A motor's terminal box has a spare cable outlet that stays shut unless a customer orders an option. This part shuts it.

The outlet is a 9 mm hole in a flat aluminium wall, 22 mm high and 53 mm long. Take the hole's centre on the outer face as datum. Four M3 threads, 7 mm deep, surround it on a rectangle 16 mm along the wall and 12.6 mm high. The wall's upper and lower edges lie 11 mm from the centre. Outward there are 34 mm to the robot's arm.

It sees water jets (IP65), oil and about 90 °C, but no load apart from its screws. It must come off with hand tools. 3,000 a year.

There is no load, only water, oil and heat, so glass-filled PBT will do, and at 3,000 a year a simple mould with a straight pull is worth having.

The foot is 22.5 × 19 mm, which leaves 1.5 mm of wall above and below. The cap stands 10 mm high with a dome of 7 mm radius on top, 16.5 mm in all.

It is hollow to keep the walls near 2 mm, because thick lumps would sink and warp. Two crossed pockets, 18.5 × 6 and 9.6 × 15 mm, leave the four corners solid for the screws. The holes are moulded 3.4 mm wide at the top and open slightly toward the foot for draft. M3 × 16 screws then reach 6 mm into the box. The heads clear the dome by 0.4 mm.

The foot's rim beds on a bead of sealant, which needs no gasket groove.

The model, in OpenSCAD:

```openscad
// Outlet cap. Shuts the spare outlet, on a bead of sealant.

$fn = 96;
eps = 0.01;

CAST_DRAFT = 1;
CLEAR_M3 = 3.4;
CAP_L = 22.5;
CAP_W = 19;
CAP_T = 10;
CAP_DOME = 7;
CAP_SCREWS = [16, 12.6];
CAP_WALL = 2;
CAP_DRAFT = 0.7;

dome = CAP_T - 0.5;

function lean(length, degrees = CAST_DRAFT) = length * tan(degrees);

function quarter_arc(r, steps = 24) =
    [for (i = [0 : steps]) r * [cos(90 * i / steps), sin(90 * i / steps)]];

// The cored hole for an M3 screw.
module core_pin(length, draft) {
    translate([0, 0, -eps])
        cylinder(h = length + 2 * eps,
                 r1 = CLEAR_M3 / 2 + lean(length + eps, draft),
                 r2 = CLEAR_M3 / 2 - lean(eps, draft));
}

// A drafted block with rounded corners, sized at z = 0 and carried on below it.
module drafted_block(long, wide, r, height, below = 0) {
    hull()
        for (x = [-1, 1], y = [-1, 1])
            translate([x * (long / 2 - r), y * (wide / 2 - r), -below])
                cylinder(h = height + below, r1 = r + lean(below), r2 = r - lean(height));
}

// The hollow under the dome, with its drafted throat.
module dome_core() {
    r = CAP_DOME - CAP_WALL;
    throat = CAP_WALL + 0.5;
    translate([0, 0, dome])
        rotate_extrude()
            polygon(concat([[0, -throat], [r + 0.1, -throat]], quarter_arc(r)));
}

difference() {
    union() {
        drafted_block(CAP_L, CAP_W, 1.5, CAP_T);
        translate([0, 0, dome])
            rotate_extrude()
                polygon(concat([[0, 0]], quarter_arc(CAP_DOME)));
    }

    for (size = [[CAP_L - 2 * CAP_WALL, 6], [9.6, CAP_W - 2 * CAP_WALL]])
        drafted_block(size[0], size[1], 1, CAP_T - CAP_WALL, below = eps);

    dome_core();

    for (x = [-1, 1], y = [-1, 1])
        translate([x * CAP_SCREWS[0] / 2, y * CAP_SCREWS[1] / 2, 0])
            core_pin(CAP_T, CAP_DRAFT);
}
```
